This part joins a gearmotor's shaft to a bought rover wheel and turns in a ball bearing. All distances are outward from the gearbox's mounting face.

- Shaft: 6 mm, 5.5 mm over its flat, ending at 22 mm. The flat starts at 7 mm, and the gearbox's boss and its surround end at 7 mm.
- Bearing: 15 mm bore, from 31 to 36 mm, in a housing with a 22 mm bore inboard of it. The hub must not slide through it either way.
- A side window, 14 mm wide and centred at 15 mm, gives access to the shaft joint.
- Wheel: 17 mm hexagon socket, 6.5 mm deep, ending at a 3 mm nylon web at 48 mm. The web has a 12.2 mm bore and takes an M10 lock nut with a 2 mm washer, 13.4 mm in all.
- Loads: 0.96 N m, and 280 N upward at 37 mm.
- The nut must not work loose as the nylon creeps.
- 80 a year.

One turned piece of 6061 aluminium does all the jobs in line. From 20 mm bar, a 17 mm hexagon comes out with full corners, since it measures 19.6 mm across them.

The inner 28 mm is a 15 mm journal. The bearing sits between a 17 mm shoulder and a retaining ring in a groove. The wheel's load acts only 3.5 mm from the bearing's middle, so bending there is about 1 N m.

A 6 mm bore, 15 mm deep, takes 14 mm of shaft. Two M4 threads lie 4 and 10 mm from the inner end, both within the window, and their screws bear on the shaft's flat.

Outside the 8 mm hexagon is a 12 mm collar, 2.95 mm long. The washer nips the 3 mm web by 0.05 mm and then seats on metal, so creep in the nylon cannot slacken the nut. The M10 stud ends 17 mm past the hexagon and has a 5 mm hole through it.

CAD program (CadQuery, mm):

```python
"""Hub. Runs in the wheel bearing, between its shoulder and a retaining ring; two set screws on the shaft's flat drive it.

z runs outward from the hub's inner face, which lies 8 mm out from the gearbox's mounting face.
Names in _Y count from the rover's middle, where the gearbox's face is at INNER_Y; WEB_Z counts from the rim's inner edge, at WHEEL_Y.
"""

import math

import cadquery as cq

BEAM_L = 180
INNER_Y = BEAM_L / 2
SHAFT_D = 6
SHAFT_L = 22
BEARING_Y = 121
BEARING_BORE = 15
BEARING_W = 5
GROOVE_W = 1.1
GROOVE_DEPTH = 0.4
WHEEL_Y = 106
WEB_Z = 32
WEB_T = 3
HUB_Y = 98
HUB_D = 20
HEX_AF = 17
HEX_L = 8
HEX_LEAD = 1
HUB_EDGE = 0.5
STUD_D = 10
STUD_L = 17
STUD_HOLE = 5
SET_SCREW_Z = (4, 10)
SHOULDER_D = 17
SHOULDER_L = 2.5
COLLAR_D, COLLAR_L = 12, WEB_T - 0.05  # the washer nips the rim's web and then seats on this collar
HUB_BORE_L = INNER_Y + SHAFT_L - HUB_Y + 1
HUB_L, JOURNAL_L = WHEEL_Y + WEB_Z - HUB_Y, BEARING_Y + BEARING_W - HUB_Y

hub = (
    cq.Workplane("XY")
    .circle(BEARING_BORE / 2)  # k5
    .extrude(JOURNAL_L)
    .faces("<Z")
    .edges()
    .chamfer(HUB_EDGE)
    .faces(">Z")
    .workplane()
    .circle(SHOULDER_D / 2)
    .extrude(SHOULDER_L)
    .faces(">Z")
    .workplane()
    .circle(HUB_D / 2)
    .extrude(HUB_L - JOURNAL_L - SHOULDER_L)
    .faces(">Z")
    .edges()
    .chamfer(HEX_LEAD)
)
around_hex = (
    cq.Workplane("XY", origin=(0, 0, HUB_L))
    .circle(HUB_D)
    .polygon(6, HEX_AF / math.cos(math.pi / 6))
    .extrude(-HEX_L)
)
groove = (
    cq.Workplane("XY", origin=(0, 0, JOURNAL_L - BEARING_W))
    .circle(HUB_D / 2)
    .circle(BEARING_BORE / 2 - GROOVE_DEPTH)
    .extrude(-GROOVE_W)
)
hub = (
    hub.cut(around_hex)
    .cut(groove)
    .faces(">Z")
    .workplane()
    .circle(COLLAR_D / 2)
    .extrude(COLLAR_L)
    .faces(">Z")
    .workplane()
    .circle(STUD_D / 2)  # M10
    .extrude(STUD_L - COLLAR_L)
    .faces(">Z")
    .edges()
    .chamfer(2 * HUB_EDGE)
    .faces(">Z")
    .workplane()
    .cskHole(STUD_HOLE, STUD_HOLE + 2 * HUB_EDGE, 90)
    .faces("<Z")
    .workplane()
    .cskHole(SHAFT_D, SHAFT_D + 2 * HUB_EDGE, 90, depth=HUB_BORE_L)
)
set_screws = (
    cq.Workplane("YZ")
    .pushPoints([(0, z) for z in SET_SCREW_Z])
    .circle(4 / 2)  # M4
    .extrude(BEARING_BORE)
)

result = hub.cut(set_screws)
```
